Carries the left side of a toy scorpion's raised tail on its gearbox. Datum: the root's pin on the gearbox; positions are (back, up), and depths run outward from the root's inner face.

- Gearbox pin at (0, 0), with 4 mm of grip for a 4 mm hole. It is the only pin to the gearbox.
- A flat upright face of the gearbox stands 4.15 mm ahead of it at the root's inner face, from 5.4 mm below the pin to 14.4 mm above.
- Tail axle at (38.2, 40): 3.8 mm across, from 5.5 to 16.8 mm depth. It slides in from the inner side.
- A prop lies against the inner face and is pinned at (27.9, 21.6), with 4 mm of grip.
- A 10 N push on the tail's panel brings 6.4 N from the prop, steeply down and back, and about 2 N down and 1.2 N forward from the axle.
- Spare 4 mm holes are welcome.
- 200,000 a year.

Both loads turn the root backward about its one pin, with about 250 N mm. A pin alone would spin, so the root's front is cut square and bears on the gearbox's upright face. As drawn it stands 0.15 mm clear, so under the push the root first leans back about 2.5 degrees, or 2.4 mm at the axle. It reaches 4 mm below the pin, about 3.4 mm to where its rounded corner begins and 3.25 mm once it leans, so corner and pin each take about 250 / 3.25 = 77 N. That is the hardest-worked spot and wants a test. To curb the lean, the front must come 0.1 mm forward, to 4.1 mm ahead of the pin: the 0.05 mm then left lets the root lean by less than 1 degree, or about 0.8 mm at the axle.

From there a body 10.8 mm deep climbs back and up, thinned to 5 mm at the base and at the neck where the prop is pinned. Behind the neck a hollow boss carries a lug out to 9.8 to 14.8 mm depth. Its 4.2 mm seat takes the axle well outboard, which steadies the tail sideways. A slot runs through the seat.

The root is moulded in ABS and cored from the inner face to a 1.4 mm floor. Two spare holes sit in the outer 5 mm of the body.

CAD program (build123d, mm):

```python
"""Tail root left."""

import functools
import math
from build123d import *

def rect(x0, y0, x1, y1):
    return [(x0, y0), (x1, y0), (x1, y1), (x0, y1)]


LINK = 5
LINK_R = 3.5
END_R = 3.3
HOLE, WIDE_HOLE = 4, 4.5
WALL, FLOOR, RING_R, WEB_R = 1.2, 1.4, 3.1, 2.3
DRAFT = 1
BLEND = 0.6
EDGE = 0.35
LEAD_IN = 0.3
PLAY = 0.2
SLIP = 0.05
SMALLEST_POCKET = 26  # mm3
TAIL_PIN = (28.3, 9)
KNEE_TOP = 12.5
KNEE_TIP = 12
STRUT_OUT = 4.2
AXLE = (66.5, 49)
STRUT_PROP = (-19.5, 4.3)
PROP_WAY = 112
ROOT_IN, ROOT_OUT, ROOT_LUG_IN, ROOT_LUG_OUT = STRUT_OUT + LINK, 20, 19, 24
ROOT_HOLES, ROOT_KNEE, ROOT_NECK_R, ROOT_SLOT = [(13.3, 13.7), (20.2, 19.3)], (37.7, 28.7), 3.4, (-1.5, 3)
ROOT_BACK, ROOT_FRONT = [(-4, -4), (9.7, -4.4), (13.3, 1.5, -3.4), (17.6, 0.6), (25, 14), (24.8, 16.8)], [(18.3, 22.5), (-4, 4.5)]
ROOT_BASE_STEP = [(-8, -8), (1.5, -8), (-5.5, 2, 10.2), (0, 14), (-8, 14)]
ROOT_NECK_STEP = [(26.5, 12), (50, 12), (50, 40), (12, 40), (12, 25), (*ROOT_HOLES[1], -LINK_R)]
ROOT_LUG_FOOT = rect(0.5, -3.45, 4.2, 3.45)
SLOT_WAIST, SLOT_MOUTH = 3, 1.5  # inside its mouth the slot narrows to a round seat for the strut's axle
ROOT_POCKET = [(6.2, -2.8), (8.4, -2.8), (8.8, 3.5), (13, 6.6), (18, 4), (23.4, 14), (21.5, 19), (18.5, 20.8), (4.6, 9.3), (6.4, 2.2)]


def plus(a, b):
    return a[0] + b[0], a[1] + b[1]


def minus(a, b):
    return a[0] - b[0], a[1] - b[1]


def polar(a, r, angle):
    return a[0] + r * math.cos(math.radians(angle)), a[1] + r * math.sin(math.radians(angle))


def heading(a, b):
    return math.degrees(math.atan2(b[1] - a[1], b[0] - a[0]))


def laid(corners, at, angle=0):
    """Corners turned about their origin and moved to a spot."""
    return [polar(at, math.hypot(*corner), heading((0, 0), corner) + angle) for corner in corners]


def lean(height, draft=DRAFT):
    return abs(height) * math.tan(math.radians(draft))


ORIGIN = (0, 0)
PROP_TOP = plus(AXLE, STRUT_PROP)
PROP_FOOT = polar(PROP_TOP, -KNEE_TOP - KNEE_TIP, PROP_WAY)
ROOT_NECK, ROOT_AXLE = minus(PROP_FOOT, TAIL_PIN), minus(AXLE, TAIL_PIN)
ROOT_LUG_WAY = heading(ROOT_KNEE, ROOT_AXLE)


def outline(corners, z=0, inset=0):
    """The face inside an outline; plain corners are blended."""
    spots = [(Vector(c[0], c[1], z), c[2] if len(c) > 2 else 0) for c in corners]
    normals, arcs, edges = [], [], []
    for (a, ra), (b, rb) in zip(spots, spots[1:] + spots[:1]):
        along, sine = (b - a).normalized(), (ra - rb) / (b - a).length
        normals.append(along * sine + Vector(along.Y, -along.X) * math.sqrt(1 - sine**2))
    for (centre, r), before, after in zip(spots, normals[-1:] + normals, normals):
        turn = math.degrees(math.atan2(before.cross(after).Z, before.dot(after)))
        hand, r = math.copysign(1, r or turn), r - inset
        turn = hand * (hand * turn % 360)
        if r * hand < BLEND:
            centre, r = centre + (before + after) * ((r - hand * BLEND) / (1 + before.dot(after))), hand * BLEND
        arcs.append([centre + normal * r for normal in (before, before.rotate(Axis.Z, turn / 2), after)])
    for arc, following in zip(arcs, arcs[1:] + arcs[:1]):
        edges += [Edge.make_three_point_arc(*arc), Edge.make_line(arc[2], following[0])]
    return Face(Wire(edges))


def polygon(corners, z=0):
    return Face(Wire.make_polygon([(x, y, z) for x, y in corners]))


def slab(corners, z0, z1, inset=0, mode=Mode.ADD, draft=DRAFT, blended=False):
    """An outline extruded from z0 to z1, drafted so that it narrows toward z1."""
    solid = extrude(outline(corners, z0, inset), abs(z1 - z0), taper=draft, mode=Mode.PRIVATE).solid()
    if blended:
        solid = solid.fillet(EDGE, solid.faces().sort_by(Axis.Z)[-1].edges())
    if z1 < z0:
        solid = solid.mirror(Plane.XY.offset(z0))
    return solid if mode == Mode.PRIVATE else add(solid, mode=mode)


def spun(profile, at=ORIGIN):
    """A half section (r, z) revolved about an upright axis at a spot, or about a plane's normal."""
    plane = at if isinstance(at, Plane) else Plane((at[0], at[1], 0))
    return plane * Solid.revolve(Plane.XZ * polygon(profile), 360, Axis.Z)


def cone(r, z0, z1, draft=DRAFT):
    return [(0, z0), (r, z0), (r - lean(z1 - z0, draft), z1), (0, z1)]


def bosses(spots, r, z0, z1, mode=Mode.ADD, draft=DRAFT):
    add([spun(cone(r, z0, z1, draft), at) for at in spots], mode=mode)


def pin_holes(spots, z0, z1, d=HOLE, blind=False, draft=0):
    """Holes from z0 to z1, with a lead-in at each open end."""
    r, far, step = d / 2, d / 2 - lean(z1 - z0, draft), math.copysign(LEAD_IN, z1 - z0)
    end = [(far, z1), (0, z1)] if blind else [(far, z1 - step), (far + LEAD_IN, z1), (0, z1)]
    add([spun([(0, z0), (r + LEAD_IN, z0), (r, z0 + step), *end], at) for at in spots], mode=Mode.SUBTRACT)


def pocket(corners, z0, z1, rings=(), inset=0, ring=RING_R):
    """Cores a piece out from its face z0 to z1, leaving a ring round each hole and a web between rings that nearly touch."""
    over = math.copysign(PLAY, z1 - z0)
    close = [(a, b) for k, a in enumerate(rings) for b in rings[:k] if math.dist(a, b) < 2 * ring + WALL]
    with BuildPart() as room:
        slab(corners, z0 - over, z1, inset)
        for at in rings:
            bosses([at], ring + lean(z1 - z0), z1 + over, z0 - 2 * over, Mode.SUBTRACT)
        for a, b in close:
            slab([(*a, WEB_R), (*b, WEB_R)], z1 + over, z0 - 2 * over, mode=Mode.SUBTRACT)
    rooms = [solid for solid in room.solids() if solid.volume > SMALLEST_POCKET or not rings]
    if rooms:
        add(rooms, mode=Mode.SUBTRACT)


@functools.cache
def make_tail_root_left():
    """z counts from the inner face; the square front bears on the gearbox's upright face."""
    thick, lug_in, lug_out = (out - ROOT_IN for out in (ROOT_OUT, ROOT_LUG_IN, ROOT_LUG_OUT))
    neck = [(*ROOT_NECK, ROOT_NECK_R), (*ROOT_KNEE, LINK_R)]
    slot = [polar(ROOT_AXLE, end, ROOT_LUG_WAY) for end in ROOT_SLOT]
    with BuildPart() as root:
        slab(ROOT_BACK + neck + ROOT_FRONT, 0, thick)
        for step in (ROOT_BASE_STEP, ROOT_NECK_STEP):
            slab(step, thick + 1, LINK, mode=Mode.SUBTRACT)
        bosses([ROOT_KNEE], LINK_R + PLAY / 2, 0, lug_out)
        slab(laid(ROOT_LUG_FOOT, ROOT_KNEE, ROOT_LUG_WAY), lug_in, 0)
        pocket(neck, 0, LINK - FLOOR, [ROOT_NECK, ROOT_KNEE], WALL)
        slab([(*polar(ROOT_KNEE, ROOT_LUG_FOOT[0][0], ROOT_LUG_WAY), END_R), (*slot[1], LINK_R + PLAY)], lug_in, lug_out)
        slab([(*end, HOLE / 2 + SLIP) for end in slot], lug_out + 1, lug_out - SLOT_MOUTH, mode=Mode.SUBTRACT)
        slab([(*end, SLOT_WAIST / 2) for end in slot], lug_in - 1, lug_out + 1, mode=Mode.SUBTRACT)
        bosses([ROOT_AXLE], HOLE / 2 + 2 * SLIP, lug_in - 1, lug_out, Mode.SUBTRACT)
        pocket(ROOT_POCKET, 0, thick - FLOOR)
        bosses(ROOT_HOLES, RING_R, thick - 1, thick - LINK)
        bosses(ROOT_HOLES, WIDE_HOLE / 2 + PLAY, 0, thick - LINK, Mode.SUBTRACT)
        pin_holes(ROOT_HOLES, thick - LINK, thick)
        pin_holes([ORIGIN, ROOT_NECK], 0, LINK)
        bosses([ROOT_KNEE], HOLE / 2 + PLAY, lug_out, -1, Mode.SUBTRACT)
    return root.part


result = make_tail_root_left()
```
